- What it does: gives both hands a hold for pushing, lifting and steering a loaded spreader.
- Middle: welded to the notched end of a 25 mm steel stem, square to it.
- Ends: a soft grip is pushed on each, made for 25 mm round tube, with a socket 101.5 mm deep. It needs a straight seat over that depth.
- Hands: 450 to 520 mm between the middles of the grips, turned back 30 to 40 degrees from the crossbar for a natural wrist.
- Room: 620 mm overall, grips included, so that the handle stays within the machine's width.
- Load: 200 N down, which may all rest on one grip.
- Weather, sweat and fertiliser dust; 20,000 a year.

Grips and stem both call for a 25 mm round tube, so only the wall is open. With all 200 N on one grip, 239 mm from the middle, the bar sees 200 N x 227 mm = 45 Nm at the stem's side. A 2 mm wall gives 59 MPa in S235, well under its yield of 235, and is thick enough to weld without burning through.

Two bends of 34 degrees on a 50 mm radius sweep the ends back and put the grips' middles about 480 mm apart. Each bend uses up 15 mm of the 126 mm end, which leaves 111 mm straight for the 101.5 mm socket. The middle stays straight for 321 mm, so the stem's notch seats on plain tube.

The bare bar is 575 mm wide, and 578 mm with grips. It has no holes. It is powder coated once welded to the stem.

CAD program (CadQuery, mm):

```python
"""Handlebar."""

from math import cos, radians, sin, tan
import cadquery as cq

TUBE = 25
BEND_R = 50
TUBE_WALL = 2
BAR_X = 176
BAR_END = 126
BAR_SWEEP = 34
ALONG = cq.Vector(cos(radians(BAR_SWEEP)), sin(radians(BAR_SWEEP)), 0)
BAR_TIP = cq.Vector(BAR_X, 0, 0) + ALONG * BAR_END

# each bend starts and ends this far from its corner
setback = BEND_R * tan(radians(BAR_SWEEP / 2))
bend_in = BAR_X - setback
bend_out = cq.Vector(BAR_X, 0, 0) + ALONG * setback

path = (
    cq.Workplane("XY")
    .moveTo(-BAR_TIP.x, BAR_TIP.y)
    .lineTo(-bend_out.x, bend_out.y)
    .tangentArcPoint((-bend_in, 0), relative=False)
    .lineTo(bend_in, 0)
    .tangentArcPoint((bend_out.x, bend_out.y), relative=False)
    .lineTo(BAR_TIP.x, BAR_TIP.y)
    .wire()
)

result = (
    cq.Workplane(
        cq.Plane(
            origin=(-BAR_TIP.x, BAR_TIP.y, 0),
            xDir=(0, 0, 1),
            normal=(ALONG.x, -ALONG.y, 0),
        )
    )
    .circle(TUBE / 2)
    .circle(TUBE / 2 - TUBE_WALL)
    .sweep(path)
)
```
